On an air-driven exercise glove, a bellows over the middle finger's knuckle pushes two collars apart. This piece ties them together underneath. Sizes in mm along the cloth, from the midpoint of the first collar's pair of studs.

1. First collar: 3.4 studs at 4 to either side, and a third 8 toward the wrist. The plate below them tapers to 12 wide, 12 toward the wrist.
2. Second collar: a pair 8 apart, 23.5 ahead, turned down 24° at rest.
3. The first end lies under the hand's cloth, whose 18 wide edge is 5.5 ahead of the studs. The far end lies under the next link's cloth, one 1 mm layer higher.
4. At the second collar the neighbours' cloth begins 10.8 to the left and 10.5 to the right.
5. The pull is up to 25 N. The length must grow by 6 as the finger closes, and gather as it straightens.
6. 20,000 a year.

The tie must hold 25 N and still grow by a quarter of its length, which rules out plain woven cloth. Power-stretch laminate of 1 mm does both: a strip 21 mm wide grows by about a third at 18 N, and it bears twice its length.

It hangs on the studs at both ends, through five punched 3.5 mm holes, so the seams only keep the edges neat. The root runs back 12 mm, as far as the plate, and is clamped over its whole length. It is 18 mm wide where it meets the hand's edge, then widens to 21.3 mm at the second collar and fills the space between the neighbours.

The far end laps 5 mm past its studs, to be sewn to the next link. All of this is a flat outline, so it is die-cut; the 24° bend is only drape.

The model, in FreeCAD:

```python
"""Middle knuckle panel."""

import math
import FreeCAD as App
import Part
from FreeCAD import Vector

CLOTH = 2  # neoprene laminate
PLY = 1  # power-stretch laminate of the digits: it bears twice its length, and a strip of 21 grows by a third at 18 N
SHORT_L, SHORT_ANGLE = 20, 24
COLLAR_L = 9
AXIS_H = 11.5  # from the cloth to the axis of the bellows
STUD_D = 3.5
STUD_PITCH = 8
HEEL_Y = 8  # an end collar's third stud: the bellows' torque is a push and a pull of 40 N on the studs, 4 MPa
BACKING_REACH, BACKING_NOSE = 12, 12  # of an end backing: its length from the pair of studs, and its width there
LAP = 5  # panels overlap this far to each side of a collar's studs
ROOT_W, ROOT_Y = 18, 5.5
LEFT, RIGHT = 10.8, 10.5
RISE_R = 5  # of the cloth at a joint where it also climbs a layer


def pos(y, z=0.0):
    return App.Placement(Vector(0, y, z), App.Rotation())


def tilt(angle):
    return App.Placement(Vector(0, 0, 0), App.Rotation(Vector(1, 0, 0), angle))


def along(run):
    """The place on a section's axis, this far from its start."""
    radius = SHORT_L / math.radians(SHORT_ANGLE)
    return pos(0, -radius) * tilt(-math.degrees(run / radius)) * pos(0, radius)


# where the far collar lies, seen from the near one: the panel begins under the hand panel and climbs a layer
seat = pos(COLLAR_L / 2, AXIS_H + PLY + CLOTH) * along(SHORT_L) * pos(COLLAR_L / 2, -AXIS_H - 2 * PLY)

# the fold that brings flat cloth into the plane of the far collar
width = math.radians(SHORT_ANGLE) * (RISE_R + PLY / 2)  # the width of cloth that the fold takes
crease_y = seat.Base.y + seat.Base.z / math.tan(math.radians(SHORT_ANGLE))
fold_start = crease_y - RISE_R * math.tan(math.radians(SHORT_ANGLE) / 2)
fold_end = fold_start + width


def turned(share=1.0):
    """Carries the flat cloth that lies this share of the way through the fold to its place."""
    return pos(fold_start, -RISE_R) * tilt(-SHORT_ANGLE * share) * pos(-fold_start - width * share, RISE_R)


seat_y = (turned().inverse() * seat).Base.y  # in the flat pattern
flank_y = seat_y - COLLAR_L / 2


def flank(side, y):
    """Half the width of the flat cloth between its root and the far collar."""
    return ROOT_W / 2 + (side - ROOT_W / 2) * (y - ROOT_Y) / (flank_y - ROOT_Y)


def cut_cloth(corners, holes):
    points = [Vector(x, y, 0) for x, y in corners]
    cloth = Part.Face(Part.makePolygon(points + points[:1])).extrude(Vector(0, 0, PLY))
    return cloth.cut([Part.makeCylinder(STUD_D / 2, PLY + 2, Vector(x, y, -1)) for x, y in holes])


def rib(share):
    """A cross line of the cloth in the fold."""
    y = fold_start + width * share
    left, right = -flank(LEFT, y), flank(RIGHT, y)
    points = [Vector(left, y, 0), Vector(right, y, 0), Vector(right, y, PLY), Vector(left, y, PLY)]
    points = [turned(share).multVec(p) for p in points]
    return Part.makePolygon(points + points[:1])


# The cloth before the fold
before = cut_cloth(
    [
        (-BACKING_NOSE / 2, -BACKING_REACH),
        (BACKING_NOSE / 2, -BACKING_REACH),
        (ROOT_W / 2, -2),
        (ROOT_W / 2, ROOT_Y),
        (flank(RIGHT, fold_start), fold_start),
        (-flank(LEFT, fold_start), fold_start),
        (-ROOT_W / 2, ROOT_Y),
        (-ROOT_W / 2, -2),
    ],
    [(-STUD_PITCH / 2, 0), (STUD_PITCH / 2, 0), (0, -HEEL_Y)],
)
nose = [
    e for e in before.Edges
    if abs(e.CenterOfMass.y + BACKING_REACH) < 0.01 and abs(e.CenterOfMass.z - PLY / 2) < 0.01
]
before = before.makeFillet(3, nose)

# The cloth in the fold
steps = 5
zone = Part.makeLoft([rib(k / steps) for k in range(steps + 1)], True)

# The cloth beyond the fold
beyond = cut_cloth(
    [
        (flank(RIGHT, fold_end), fold_end),
        (RIGHT, flank_y),
        (RIGHT, seat_y + LAP),
        (-LEFT, seat_y + LAP),
        (-LEFT, flank_y),
        (-flank(LEFT, fold_end), fold_end),
    ],
    [(-STUD_PITCH / 2, seat_y), (STUD_PITCH / 2, seat_y)],
)
beyond = beyond.transformed(turned().toMatrix())

result = before.multiFuse([zone, beyond], 1e-3).removeSplitter()
Part.show(result)
```
